In each pole of a toaster's mains switch, one springy conductor is pushed sideways to close the contact and must spring back to open it. Heights count from the top of a 1.6 mm circuit board, where the part is soldered into a 7.4 × 0.8 mm slot; a plastic block grips it up to 8 mm and supports it there. A silver contact 1 mm thick, with a 1.6 mm shank, sits at 43 mm and faces a fixed contact whose surface is 4.5 mm from this part and whose own strip, of the same section and held the same way, yields when pushed. A wedge comes down from above and, when home, has pushed the part 6.4 mm towards that contact at a height of 45.4 mm. It carries 6.4 A, the open gap must be at least 3 mm, and 400,000 are needed a year.

The part is both spring and conductor, which suits phosphor bronze: a stamped strip 7 × 0.4 mm.

With the 1 mm contact fitted, the open gap is 4.5 − 1 = 3.5 mm. A push of 6.4 mm at 45.4 mm moves the contact about 5.8 mm, so it closes with about 2.3 mm to spare for wear and scatter.

Held at 8 mm, the strip has 37.4 mm to bend. Its free stiffness at the wedge is 3 × 110,000 × 0.037 / 37.4³ = 0.23 N/mm, so bending it 6.4 mm takes 1.5 N. That gives 1.5 × 37.4 / 0.187 = about 300 MPa at the root, which hard bronze springs back from.

Above 47 mm the tip bends away from the wedge, which therefore slides past without catching. Shoulders 9 mm wide rest on the block, and the tail reaches 1.4 mm below the board.

The model, in CadQuery:

```python
"""Moving leaf."""

import math

import cadquery as cq

LEAF_T = 0.4
LEAF_W = 7
LEAF_KNEE = 47
CONTACT_H = 43
COMB_H = 8

# The tip leans towards +Y above the knee
lean = math.atan2(1.7, 3)
half_t = LEAF_T / 2
miter = half_t * math.tan(lean / 2)
tip_y = half_t * math.cos(lean)
tip_z = half_t * math.sin(lean)

# Section of the sheet, from the foot to the tip
body = (
    cq.Workplane("YZ")
    .polyline(
        [
            (-half_t, -3),
            (half_t, -3),
            (half_t, LEAF_KNEE - miter),
            (1.7 + tip_y, LEAF_KNEE + 3 - tip_z),
            (1.7 - tip_y, LEAF_KNEE + 3 + tip_z),
            (-half_t, LEAF_KNEE + miter),
        ]
    )
    .close()
    .extrude(LEAF_W / 2, both=True)
)

# Bend at the knee, with an inside radius of twice the thickness
body = (
    body.edges("|X")
    .edges(cq.selectors.NearestToPointSelector((0, half_t, LEAF_KNEE - miter)))
    .fillet(2 * LEAF_T)
)
body = (
    body.edges("|X")
    .edges(cq.selectors.NearestToPointSelector((0, -half_t, LEAF_KNEE + miter)))
    .fillet(3 * LEAF_T)
)

comb = cq.Workplane("XY", origin=(0, 0, COMB_H)).box(
    LEAF_W + 2, LEAF_T, 1.5, centered=(True, True, False)
)
contact_hole = (
    cq.Workplane("XZ", origin=(0, 0, CONTACT_H)).circle(0.8).extrude(1, both=True)
)

result = body.union(comb).cut(contact_hole)
```
